One of four separate rear panels on an instrument chassis. It carries the card for two vacuum gauge heads and must come out with that card, without soldering.

Places: x from the bay's middle, to the right seen from the front; z up from the tray's deck.

- Foot: a 20.4 x 2.4 mm slot in the 1 mm deck, at x = 0.
- Top: a rail, 6 mm high, lies against the inside face, with an M3 thread at (0, 79).
- Head sockets: 15.5 mm noses at (2, 33) and (2, 53.5). Recorder jack: 6 mm nose at (8, 16.5).
- Two card brackets sit on the inside face, with 2.5 mm holes at (6.5, 6.5) and (6.5, 69.5).
- Neighbouring panels start at x = -17.75 and 18; the top limit is z = 84.
- A plug pushed into the upper socket with 100 N pulls the brackets forward, 75 N at the upper and 25 N at the lower.
- Touchable metal earthed within 0.1 ohm; IP20.
- 1,500 a year.

To come out with its card, the panel stands on a 20 mm tongue in the tray's slot and has one screw at the top. With that screw and the rail off, it lifts straight out. The screw's hole is 4 mm, so the panel can settle in its slot before it is tightened.

It is a flat laser-cut plate of 5052-H32, 34.5 mm wide, which leaves 0.5 and 0.75 mm to its neighbours. The aluminium stays bare, so the rail screw and the brackets make earth contact.

The weakest section is across the upper socket's hole, where 34.5 - 16.2 = 18.3 mm of width remains. With 100 N on that socket the rail carries 68 N, and the bending there is 68 x 25.5 - 75 x 16 = about 530 Nmm. At 2 mm thick the section is 18.3 x 2² / 6 = 12.2 mm³, so it sees about 44 MPa; the alloy yields at about 160.

The holes leave 0.35 mm round the sockets' noses and 0.75 mm round the jack's.

The model, in CadQuery:

```python
"""Gauge panel.

x and z are from the case's axis: the bay's middle is at x = 33.5, the deck's top at z = -38.
The outside face is at y = 0, the inside face at y = -2.
"""

import cadquery as cq

ALU = 2  # the plate's thickness
M3_LOOSE = 4  # play for the panel to settle in its slot
DECK = -38
CHASSIS_TOP = 45.5
BAY_W = 34.5
GAUGE_X = 33.5
TONGUE_W = 20
TONGUE_L = 2
RAIL_Z = 41
CARD_X = 45.5
DIN_AXIS = 10
DIN_HOLE = 16.2
DIN_Z = (-5, 15.5)
JACK_AXIS, JACK_HOLE, JACK_Z = 4, 7.5, -21.5
RIVET_Z, RIVET_OFF, RIVET_HOLE = (-31.5, 31.5), 5.5, 2.5


def bay_panel(x):
    """A narrow rear panel with a tongue below and a screw above."""
    return (
        cq.Workplane("XZ")
        .moveTo(x, (DECK + CHASSIS_TOP) / 2)
        .rect(BAY_W, CHASSIS_TOP - DECK)
        .extrude(ALU)
        .moveTo(x, DECK - TONGUE_L / 2)
        .rect(TONGUE_W, TONGUE_L)
        .extrude(ALU)
        .moveTo(x, RAIL_Z)
        .circle(M3_LOOSE / 2)
        .cutBlind(ALU)
    )


result = (
    bay_panel(GAUGE_X)
    .pushPoints([(CARD_X - DIN_AXIS, z) for z in DIN_Z])
    .circle(DIN_HOLE / 2)
    .cutBlind(ALU)
    .pushPoints([(CARD_X - JACK_AXIS, JACK_Z)])
    .circle(JACK_HOLE / 2)
    .cutBlind(ALU)
    .pushPoints([(CARD_X - RIVET_OFF, z) for z in RIVET_Z])
    .circle(RIVET_HOLE / 2)
    .cutBlind(ALU)
)
```
